Front link of a sack-lifting arm, from elbow to wrist. Datum: elbow axis and the arm's mid-plane. Right and left are as seen from the wrist, looking back at the elbow.

- **Elbow, right side:** reducer on a face 35 mm out; case 221 mm across, spigot 180 × 18 mm, twelve M10 on 201 mm.
- **Elbow, left side:** motor on a face 54 mm out; pilot 110 mm, four M8 on 145 mm. Grease fills the room between them.
- **Wrist pivot:** 950 mm ahead; two taper bearings with 62 mm cups, backs 27.5 mm apart, and 62 mm seals outside them. The wrist's fork is 84 mm wide inside.
- **Stop post, right side:** 185 mm ahead, 10 mm down, on the 35 mm face; two M12, 82 mm apart, and a 16 mm dowel.
- **Zero pin:** 8 mm, parallel to the elbow axis and 132 mm behind it, level with it; it goes on into the upper arm, on the right.
- **Cables:** four lines enter on the left about 270 mm ahead and leave about 800 mm ahead. A box covers the first opening, on a face 54 mm out, and a plate the second, on a face 46 mm out; each has four M5 on 100 × 48 mm.
- **Load:** about 6.5 kN m at the elbow, in a crash on the stop post. Every kilogram loads the shoulder.
- 200 a year.

Low weight and an inside path for cables ask for a hollow aluminium link. A356 is sand-cast on three cores: the beam's hollow, the elbow drum and the wrist's bore.

The beam follows the bending moment. It is 236 mm high at the elbow, 152 mm at 340 mm out and 92 mm near the wrist, with 12 mm walls. At 220 mm out the section is 86 × 184 mm, and even the full 6.5 kN m gives only about 25 MPa there. That leaves room for the two 76 × 48 mm cable windows in the left wall.

Reducer and motor sit on opposite ends of the drum. The motor's pilot is bored from the reducer's side, so the two lie in line.

The wrist hub is 80 mm wide, which leaves 2 mm to each fork cheek. One through bore takes both bearings, and two circlip grooves set their places without a shoulder. Low pads on top and underneath give the vises something to grip.

The model, in build123d:

```python
"""Forearm."""

import math
from dataclasses import dataclass
from functools import cache
from build123d import *

ARM = 950  # upper arm, forearm and both rods, pivot to pivot
DRAFT = 1.5
STOCK = 3  # on machined faces of castings
CORED = 8  # a cored hole is this much under its bore
PRINT = 45  # length of core prints
LEAD_IN = 0.8
FINE = 1.5  # pitch of lock nuts, glands and grease plugs
TIGHT = 0.04  # a seat that grips a bearing's outer ring is this much under size
MILL_R = 10  # corner of milled flats
PITCH = {3: 0.5, 4: 0.7, 5: 0.8, 6: 1, 8: 1.25, 10: 1.5, 12: 1.75, 16: 2, 20: 2.5}
TAP_DRILL = {3: 2.5, 4: 3.3, 5: 4.2, 6: 5, 8: 6.8, 10: 8.5, 12: 10.2, 16: 14, 20: 17.5}
CIRCLIP = {47: (49.5, 1.85, 1.75, 40.4), 62: (65, 2.15, 2, 53), 80: (83.5, 2.65, 2.5, 69.5)}  # DIN 472 by bore: groove, its width, thickness, inside
UP, DOWN = (Align.CENTER, Align.CENTER, Align.MIN), (Align.CENTER, Align.CENTER, Align.MAX)
CENTRE = [(0, 0)]


def polar(r, angle):
    return r * math.cos(math.radians(angle)), r * math.sin(math.radians(angle))


def circle_of(count, d, start=0):
    return [polar(d / 2, start + 360 * k / count) for k in range(count)]


def corners(x, y):
    return [(x, y), (-x, y), (-x, -y), (x, -y)]


def right(x, y, z):
    return Plane((x, y, z), (1, 0, 0), (0, 1, 0))


def left(x, y, z):
    return Plane((x, y, z), (1, 0, 0), (0, -1, 0))


def sink(on, points, d, depth, above=0):
    with Locations(*[Location(on) * Pos(x, y, above) for x, y in points]):
        Cylinder(d / 2, depth + above, align=DOWN, mode=Mode.SUBTRACT)


@dataclass
class Faced:
    """A round face, cut down from `high` above it; `hole` is open in its middle."""
    on: Plane
    d: float
    hole: float = 0
    high: float = 2 * STOCK

    def cut(self):
        sink(self.on, CENTRE, self.d, 0, self.high)


@dataclass
class Flat:
    """A milled flat, step or slot, cut down from `high` above it."""
    on: Plane
    w: float
    h: float
    high: float = 2 * STOCK
    r: float = MILL_R

    def cut(self):
        with BuildSketch(self.on) as flat:
            RectangleRounded(self.w, self.h, self.r)
        extrude(flat.sketch, self.high, mode=Mode.SUBTRACT)


@dataclass
class LeadIn:
    """The chamfer at the mouth of a bore."""
    on: Plane
    d: float
    lead: float = LEAD_IN

    def cut(self):
        with Locations(self.on):
            Cone(self.d / 2 - 1, self.d / 2 + self.lead, self.lead + 1, align=DOWN, mode=Mode.SUBTRACT)


@dataclass
class Bored:
    """An H7 seat with a lead-in, opened from a hole of `rough`; its floor is the shoulder."""
    on: Plane
    d: float
    depth: float
    rough: float = 0
    lead: float = LEAD_IN
    near: float = 0  # depth of the near wall, where the far one was roughed from its own side

    def cut(self):
        sink(self.on, CENTRE, self.d, self.depth)
        if self.lead:
            LeadIn(self.on, self.d, self.lead).cut()


@dataclass
class Grooved:
    """A circlip groove in a bore; `on` is its upper flank."""
    on: Plane
    d: float
    width: float

    def cut(self):
        sink(self.on, CENTRE, self.d, self.width)


@dataclass
class Drilled:
    on: Plane
    points: list
    d: float
    depth: float
    above: float = 0  # metal that stands above the face at the hole

    def cut(self):
        sink(self.on, self.points, self.d, self.depth, self.above)


class Reamed(Drilled):
    """An H7 hole right through."""


class Pinned(Drilled):
    """A blind H7 hole that is reamed to its floor, in a jig."""


@dataclass
class Tapped:
    """A metric thread; a blind one is drilled three pitches deeper."""
    on: Plane
    points: list
    m: int
    depth: float
    through: bool = False
    fine: float = 0  # its pitch, if that isn't the coarse one

    @property
    def pitch(self):
        return self.fine or PITCH[self.m]

    @property
    def core(self):
        return self.m - self.fine if self.fine else TAP_DRILL[self.m]

    def cut(self):
        sink(self.on, self.points, self.m, self.depth)
        if not self.through:
            sink(self.on, self.points, self.core, self.depth + 3 * self.pitch)


def grease_port(on, points=CENTRE):
    """M16 x 1.5, for a DIN 908 plug or a grease gun's adapter."""
    return Tapped(on, points, 16, 15, fine=FINE)


def passage(port, depth):
    """The way from a port into its gear room."""
    return Drilled(port.on, port.points, port.core, depth)


def machine(*setups):
    for features in setups:
        for feature in features:
            feature.cut()


def drafted(sketch, up, down=0):
    """A sketch on a parting plane, drawn out to each side with draft."""
    with BuildPart() as solid:
        for amount in (up, -down):
            if amount:
                extrude(sketch, amount, taper=DRAFT)
    return solid.part


def pad(on, x0, x1, y0, y1, up, down=0, r=6):
    with BuildSketch(on) as outline:
        with Locations(((x0 + x1) / 2, (y0 + y1) / 2)):
            RectangleRounded(x1 - x0, y1 - y0, r)
    return drafted(outline.sketch, up, down)


def barrel(x, d, y0, y1):
    """A round boss or core along Y that lies in the parting z = 0; its ends have draft."""
    lean = d * math.tan(math.radians(DRAFT))
    with BuildPart() as solid:
        with Locations(right(x, y0 - 1, 0)):
            Cylinder(d / 2, y1 - y0 + 2, align=UP)
        with BuildSketch(Plane.YZ.offset(x)):
            Polygon((y0, 0), (y0 + lean, -d), (y1 - lean, -d), (y1, 0), (y1 - lean, d), (y0 + lean, d), align=None)
        extrude(amount=d, both=True, mode=Mode.INTERSECT)
    return solid.part


def section(x, y0, y1, half, r, steep=1):
    """A link's outline across X: y0 to y1 wide at the parting, `half` high each way, corners of r. A steep y0 side takes more draft."""
    lean = half * math.tan(math.radians(DRAFT))
    with BuildSketch(Plane.YZ.offset(x)) as outline:
        Polygon((y0, 0), (y0 + steep * lean, -half), (y1 - lean, -half), (y1, 0), (y1 - lean, half), (y0 + steep * lean, half), align=None)
        fillet([v for v in outline.vertices() if abs(v.Y) > 1], r)
    return outline.sketch


def link(rows, ends=(0, -1), flows_from=None):
    """A cast link lofted through rows of section(), creased up to the row `flows_from`; `ends` are closed round about their joint axes."""
    turn = len(rows) - 1 if flows_from is None else flows_from
    with BuildPart() as solid:
        for stretch, ruled in ((rows[:turn + 1], True), (rows[turn:], False)):
            if len(stretch) > 1:
                loft([section(*row) for row in stretch], ruled=ruled)
        for k in ends:
            half = section(*rows[k]).face().split(Plane.XY, Keep.TOP)
            revolve(half, Axis((rows[k][0], 0, 0), (0, 1 if k else -1, 0)), 180)
    return solid.part


@dataclass(frozen=True)
class Servo:
    """An AC servo motor with brake and encoder. z = 0 is its flange face; the shaft points to -z."""
    name: str
    side: float
    body: float  # lengths of housing, brake and encoder cap
    brake: float
    cap: float
    pilot: float
    circle: float  # of the four screws
    m: int
    flange: float
    shaft: float
    reach: float  # of the shaft
    seal: tuple  # outside and width of the DIN 3760 lip seal in the flange, which keeps the gear room's grease out
    torque: float  # rated, N m
    kg: float

    @property
    def holes(self):
        return circle_of(4, self.circle, 45)


@dataclass(frozen=True)
class Reducer:
    """A two-stage cycloidal reducer. z = 0 is the case's mounting face; the output looks to +z."""
    name: str
    d: float
    spigot: float
    sunk: float  # length of the spigot
    case: float
    face: float  # z of the output face
    output: float
    pilot: float
    case_screws: tuple  # count, circle, thread
    output_screws: tuple  # count, circle, thread, depth
    sun: float  # diameter of the input gear
    hollow: float
    ratio: float
    kg: float

    @property
    def case_holes(self):
        count, circle, _ = self.case_screws
        return circle_of(count, circle, 180 / count)

    @property
    def output_holes(self):
        return circle_of(*self.output_screws[:2])

    @property
    def dowel(self):
        """Diameter, length and place of the pin that clocks a link on the output, between two screws."""
        count, circle, m, _ = self.output_screws
        return *((10, 24) if m > 8 else (6, 16)), [polar(circle / 2, 180 / count)]

    @property
    def grip(self):
        return self.case - self.case_screws[2] - 1

    @property
    def zones(self):
        """From and to of the discs, then of the planet wheels."""
        length = self.face + self.sunk
        a, b = round(0.26 * length) - self.sunk, round(0.56 * length) - self.sunk
        return (a, b, -self.sunk - 12, -self.sunk - 2) if self.hollow else (a, b, b + 2, b + 2 + round(0.11 * length))

    @property
    def cranks(self):
        """Diameter of the circle of the three cranks."""
        return round((0.6 if self.hollow else 0.48) * self.output)


MID_SERVO = Servo("AC servo motor 130 frame, 2.6 kW 400 V 10 N m, 24 V 15 N m brake, 17-bit absolute encoder, oil-tight", 130, 156, 60, 27, 110, 145, 8, 16, 22, 57, (40, 7), 10, 14.5)
J3_GEAR = Reducer("cycloidal reducer 221, i = 145, 1225 N m", 221, 180, 18, 51, 57, 160, 60, (12, 201, 10), (8, 130, 12, 20), 26, 0, 145, 17)


def reducer_seat(gear, on, thread):
    """Spigot seat and screw threads for a reducer's case."""
    return [Bored(on, gear.spigot, gear.sunk + 1, gear.spigot - CORED), Tapped(on, gear.case_holes, gear.case_screws[2], thread)]


def pilot_seat(servo, on, wall):
    """A motor's pilot, bored from the reducer's side so that the two lie in line; `on` is the motor's face."""
    return Bored(Plane(on.offset(-wall).origin, on.x_dir, -on.z_dir), servo.pilot, wall + 1, servo.pilot - CORED - 4, lead=0)


def servo_face(servo, on):
    return [LeadIn(on, servo.pilot), Tapped(on, servo.holes, servo.m, 2 * servo.m)]


ZERO_PIN = 8  # a pin through a pair of reamed holes sets an axis to its zero
STOP_DOWEL = (16, 30)
FORE_RIGHT, FORE_LEFT = 35, -54  # the forearm's faces for reducer and motor
ELBOW_STOP_X, ELBOW_STOP_Z = 185, -10  # the elbow's stop post on the forearm
J3_ZERO_R = 132
TIP_HALF, TIP_CUP, TIP_LAND = 40, 62, 13.75  # bearings 30206; each cup lies on a circlip
TIP_GROOVE, TIP_GROOVE_W, TIP_CLIP = CIRCLIP[TIP_CUP][:3]
FORE_ROWS = [(0, -51, 32, 118, 14), (110, -51, 32, 111, 15), (220, -50, 36, 92, 17), (340, -49, 42, 76, 18), (480, -47, 43, 65, 18), (640, -44, 42, 56, 17), (800, -40, 40, 49, 14), (ARM, -37, 37, 46, 8)]
FORE_WALL, FORE_PADS = 12, [(0, 121), (480, 69), (860, 51)]  # the pads are gripped in the vises
FORE_ROOM = [(x, y0 + FORE_WALL, y1 - FORE_WALL, half - FORE_WALL, r - 6) for x, y0, y1, half, r in [(50, -51, 32, 115, 14), *FORE_ROWS[1:-1], (885, -38, 38, 47, 12)]]
WINDOWS = (left(270, FORE_LEFT, 0), left(800, -46, 0))
WINDOW_W, WINDOW_H, WINDOW_HOLES = 76, 48, corners(50, 24)  # the lock nut of a gland turns in it
J3_MOTOR_FACE, J3_CASE_FACE = left(0, FORE_LEFT, 0), right(0, FORE_RIGHT, 0)
WINDOW_TAPS = [Tapped(on, WINDOW_HOLES, 5, 8.5) for on in WINDOWS]
ELBOW_STOP = Tapped(right(ELBOW_STOP_X, FORE_RIGHT, ELBOW_STOP_Z), [(0, -41), (0, 41)], 12, 28)
ELBOW_STOP_PIN = Pinned(ELBOW_STOP.on, CENTRE, STOP_DOWEL[0], STOP_DOWEL[1] / 2)
J3_GREASE = grease_port(J3_MOTOR_FACE, [(-77, 0), (77, 0)])
J3_ZERO = Reamed(right(-J3_ZERO_R, 26, 0), CENTRE, ZERO_PIN, 26)
FORE_RIGHT_CUTS = [Faced(J3_CASE_FACE, 232, 166), *reducer_seat(J3_GEAR, J3_CASE_FACE, 22), pilot_seat(MID_SERVO, J3_MOTOR_FACE, 28), Flat(ELBOW_STOP.on, 70, 134), ELBOW_STOP, ELBOW_STOP_PIN, J3_ZERO,
                   Faced(right(ARM, TIP_HALF, 0), 90, 40), Bored(right(ARM, TIP_HALF, 0), TIP_CUP - TIGHT, 2 * TIP_HALF + 0.5, 52),
                   *[Grooved(right(ARM, y, 0), TIP_GROOVE, TIP_GROOVE_W) for y in (TIP_LAND - TIP_CLIP + TIP_GROOVE_W, TIP_CLIP - TIP_LAND)]]
FORE_LEFT_CUTS = [Faced(J3_MOTOR_FACE, 216, 96), *servo_face(MID_SERVO, J3_MOTOR_FACE), passage(J3_GREASE, 26), J3_GREASE,
                  *[Flat(on, 138, 82) for on in WINDOWS], *WINDOW_TAPS, Faced(left(ARM, -TIP_HALF, 0), 90, 40), LeadIn(left(ARM, -TIP_HALF, 0), TIP_CUP - TIGHT)]


@cache
def forearm_body():
    with BuildPart() as body:
        add(link(FORE_ROWS, flows_from=0))
        add(barrel(0, 224, 0, FORE_RIGHT + 4.5))
        add(barrel(0, 206, FORE_LEFT - 4.5, 0))
        add(barrel(ARM, 80, -TIP_HALF - STOCK, TIP_HALF + STOCK))
        add(pad(Plane.XY, ELBOW_STOP_X - 29, ELBOW_STOP_X + 29, 0, FORE_RIGHT + STOCK + 1, 59 + ELBOW_STOP_Z, 59 - ELBOW_STOP_Z))
        add(pad(Plane.XY, -J3_ZERO_R - 13, -100, 0, J3_ZERO.on.origin.Y, 13, 13))  # tab for the zero pin
        for x, half in FORE_PADS:
            add(pad(Plane.XY, x - 45, x + 45, -28, 22, half, half))
        for on in WINDOWS:
            add(pad(Plane.XY, on.origin.X - 62, on.origin.X + 62, on.origin.Y - STOCK, -20, 33, 33))
    return body.part


@cache
def forearm_cores():
    with BuildPart() as beam:
        add(link(FORE_ROOM, ends=(), flows_from=0))
        add(barrel(0, 226, FORE_LEFT, FORE_RIGHT), mode=Mode.SUBTRACT)
        add(pad(Plane.XY, 90, ELBOW_STOP_X + 20, -3, FORE_RIGHT + 9, 55 + ELBOW_STOP_Z, 55 - ELBOW_STOP_Z), mode=Mode.SUBTRACT)
        for on in WINDOWS:
            add(pad(Plane.XY, on.origin.X - WINDOW_W / 2, on.origin.X + WINDOW_W / 2, on.origin.Y - PRINT, -10, WINDOW_H / 2, WINDOW_H / 2))
    with BuildPart() as drum:
        add(barrel(0, J3_GEAR.spigot - CORED, FORE_LEFT + 25, FORE_RIGHT + PRINT))
        add(barrel(0, MID_SERVO.pilot - CORED, FORE_LEFT - PRINT, 0))
    return beam.part, drum.part, barrel(ARM, 54, -TIP_HALF - 30, TIP_HALF + 30)


with BuildPart() as arm:
    add(forearm_body())
    add(forearm_cores(), mode=Mode.SUBTRACT)
    machine(FORE_RIGHT_CUTS, FORE_LEFT_CUTS)

result = arm.part
```
